Under the sump of a 50 L spray tank, a threaded outlet is needed for a removable cap that carries the suction pipe. The tank is HDPE with a 3 mm wall and has a 48 mm hole in its flat floor. The cap has a 60 × 3 mm internal thread and seals with a ring gasket, 46 mm inside and 56.6 mm outside, against a face 22 mm below the floor. The liquid stands up to 0.58 m above that face, and 16 L/min flow out. Crop chemicals fill it all season, and hirers will unscrew the cap for cleaning. Annual quantity: 400.

A thread moulded with a 3 mm tank wall would be soft in outline and uneven on its sealing face. I turn the neck as a separate piece and spin-weld it on. It must then be HDPE, like the tank: other plastics would not fuse with it, and HDPE resists the chemicals.

A pilot of 47.9 mm enters the hole by the wall's 3 mm and keeps the neck central while it spins. The shoulder outside it, from 48 to 60 mm across, is the weld face.

The thread runs the full 22 mm. The bore is 42 mm, so the gasket's inner edge lies 2 mm inside the sealing face, and about 7 mm of wall remains under the thread for cleaning-day abuse. The liquid pushes on the cap with only 5.7 kPa × 16.6 cm² = 9.5 N, so stiffness matters more than strength. At 16 L/min the flow is 0.2 m/s.

The part in CadQuery (millimetres):

```python
"""Outlet neck, drawn upside down: Z = 0 is the underside of the tank's floor, and Z points down to the sealing face."""

import cadquery as cq

LEAD_IN = 0.5
TANK_WALL = 3
TANK_SUMP = 200
OUTLET_PILOT = 48
OUTLET_D = 60
OUTLET_END = 178
OUTLET_BORE = 42


def spin(profile):
    """Revolves (radius, height) points about Z."""
    return cq.Workplane("XZ").polyline(profile).close().revolve(360, (0, 0), (0, 1))


def neck_profile(d, pilot, bore, length):
    """A threaded neck, spin-welded on the tank at Z = 0, with its pilot in the wall."""
    r, small = d / 2, pilot / 2 - 0.05
    return [(bore / 2, -TANK_WALL), (small - LEAD_IN, -TANK_WALL), (small, LEAD_IN - TANK_WALL), (small, 0), (r, 0), (r, length), (bore / 2, length)]


OUTLET_NECK = (OUTLET_D, OUTLET_PILOT, OUTLET_BORE, TANK_SUMP - OUTLET_END)

result = spin(neck_profile(*OUTLET_NECK))
```
